Turned by a hand-driven worm, this toothed wheel tilts a welding table's cradle through 90 degrees against 160 N m. It mounts on the cradle's end plate round a 60 mm trunnion flange; with the cradle level, and from the tilt axis, the plate has M8 threads 42 mm out, straight down and 70 degrees either side, and 8 mm dowel holes 35 degrees either side. The nitrided steel worm, module 2, right-handed, with one start, 20 degrees pressure angle, 25 mm pitch, 29 mm outside and 20.2 mm root diameter, crosses 112.5 mm from the axis, 20 degrees forward of straight down and 21 mm outside the end plate, and an M10 stop screw must enter from the outer side, 78 mm out and 60 degrees rearward of down. The side plate is 54 mm from the end plate and the table's underside 101 mm above the axis; the greased teeth are open to dust, and we build 300 a year.

With the worm's 12.5 mm pitch radius taken off the 112.5 mm centres, the wheel's pitch radius is 100 mm, or 100 teeth to the circle. The tooth force is 160 / 0.1 = 1.6 kN.

Tilting uses only 25 teeth, so half a wheel is made. A full one, 104 mm in outside radius, would run 3 mm into the table. The rim is 30 mm wide, to cover the 29 mm worm, and has a throat, so that the flanks touch along lines and not at points. The throat clears the worm's root by 0.4 mm.

Ductile iron is tough, and its graphite helps greased flanks run on nitrided steel. The wheel is milled from bar, with throat and teeth cut on five axes; a gear shop could hob them.

The hub stands 6 mm beyond the rim, which centres the rim on the worm. Two dowels place the teeth about the axis. The three screw heads are sunk 15 mm, and a 62 mm opening clears the trunnion's flange.

The model, in build123d:

```python
"""Worm sector. The tilt axis is z, from the rim's outer face at 0 to the end plate at 36; with the cradle level, -y is down and +x rearward."""

from math import acos, atan2, cos, degrees, hypot, pi, radians, sin, sqrt, tan
from build123d import *

PITCH = {3: 0.5, 4: 0.7, 5: 0.8, 6: 1, 8: 1.25, 10: 1.5}  # ISO coarse threads
CLEAR = {3: 3.4, 4: 4.5, 5: 5.5, 6: 6.6, 8: 9, 10: 11}  # ISO 273 clearance holes
UP, DOWN = (Align.CENTER, Align.CENTER, Align.MIN), (Align.CENTER, Align.CENTER, Align.MAX)
CUT = Mode.SUBTRACT


def polar(r, angle, centre=(0, 0)):
    return centre[0] + r * cos(radians(angle)), centre[1] + r * sin(radians(angle))


SPINDLE_X = -15
LEFT = -128
DECK_T = 10
END_T = 11  # the end plates stand proud, and are faced and bored in line after welding
LEFT_FACE = LEFT + DECK_T - END_T
TRUNNION_RIM = 60
MODULE, PRESSURE, BACKLASH = 2, 20, 0.1
WORM_X = -165
WORM_PD = 25
HOB_R = WORM_PD / 2 + 1.25 * MODULE
LEAD = pi * MODULE  # one start at 4.6 degrees, which locks itself
SECTOR_TEETH, SECTOR_W, SECTOR_HUB_R, SECTOR_NOTCH_R = 100, 30, 50, TRUNNION_RIM / 2 + 1
SECTOR_R = MODULE * SECTOR_TEETH / 2
SECTOR_RIM, CENTRES, THROAT_R = SECTOR_R + 2 * MODULE, SECTOR_R + WORM_PD / 2, WORM_PD / 2 - MODULE
SECTOR_H = SPINDLE_X + LEFT_FACE - WORM_X + SECTOR_W / 2
SECTOR_SCREWS, SECTOR_PINS = [polar(42, a) for a in (200, 270, 340)], [polar(42, a) for a in (235, 305)]
SECTOR_GRIP, PIN_D = 21, 8
STOP_R = 78
STOP_ANGLE = 330
STOP_THREAD = 19
STOP_SCREW = polar(STOP_R, STOP_ANGLE)
SINK_D = 14


def holes(places, d, depth=None, face=Plane.XY):
    """Holes into a face of the piece in hand: blind, or right through."""
    with Locations(*[face.location * Pos(*place) for place in places]):
        if depth:
            Cylinder(d / 2, depth, align=DOWN, mode=CUT)
        else:
            Hole(d / 2)


def tapped(places, m, depth, face):
    """Blind threads, drilled three pitches deeper."""
    holes(places, m, depth, face)
    holes(places, m - PITCH[m], depth + 3 * PITCH[m], face)


def hobbed(r, z, side):
    """The flank that a hob of the worm's form leaves, at radius r and z off the wheel's middle plane."""
    reach, angles = acos((CENTRES - sqrt(HOB_R ** 2 - z ** 2)) / r), []
    for a in (reach * i / 20 for i in range(-20, 21)):
        h = CENTRES - r * cos(a)
        half = LEAD / 4 + BACKLASH / 2 + (WORM_PD / 2 - hypot(h, z)) * tan(radians(PRESSURE))
        angles.append(a + (half + side * MODULE / 2 * atan2(z, h) - r * sin(a)) / SECTOR_R)
    return Vector(polar(r, side * degrees(max(angles))))


def tooth_gap():
    """One gap of the throated wheel, on +x; its flanks touch the worm along lines."""
    with BuildPart() as gap:
        for z in (3.2 * i for i in range(-4, 5)):
            root = CENTRES - sqrt(HOB_R ** 2 - z ** 2)
            low, high = [[hobbed(root + rise, z, side) for rise in (0, 0.6, 2.4, 5.5)] for side in (-1, 1)]
            with BuildSketch(Plane.XY.offset(SECTOR_W / 2 + z)):
                with BuildLine():
                    ThreePointArc(*low[:0:-1])
                    ThreePointArc(low[1], (low[0] + high[0]) / 2, high[1])
                    ThreePointArc(*high[1:])
                    Line(high[-1], low[-1])
                make_face()
        loft()
    return gap.part


gap, pitch = tooth_gap(), 360 / SECTOR_TEETH
with BuildPart() as sector:
    Cylinder(SECTOR_RIM, SECTOR_W, align=UP)
    Cylinder(SECTOR_HUB_R, SECTOR_H, align=UP)
    with Locations((0, 0, SECTOR_W / 2)):
        Torus(CENTRES, THROAT_R, mode=CUT)
    Hole(SECTOR_NOTCH_R)
    split(bisect_by=Plane.XZ)
    holes(SECTOR_SCREWS, CLEAR[8])
    holes(SECTOR_SCREWS, SINK_D, SECTOR_H, Plane.XY.offset(SECTOR_H - SECTOR_GRIP))
    holes(SECTOR_PINS, PIN_D)
    tapped([STOP_SCREW[::-1]], 10, STOP_THREAD, Plane.YX)
    with PolarLocations(0, SECTOR_TEETH // 2 - 1, 180 + pitch, 180 - pitch):
        add(gap, mode=CUT)

result = sector.part
```
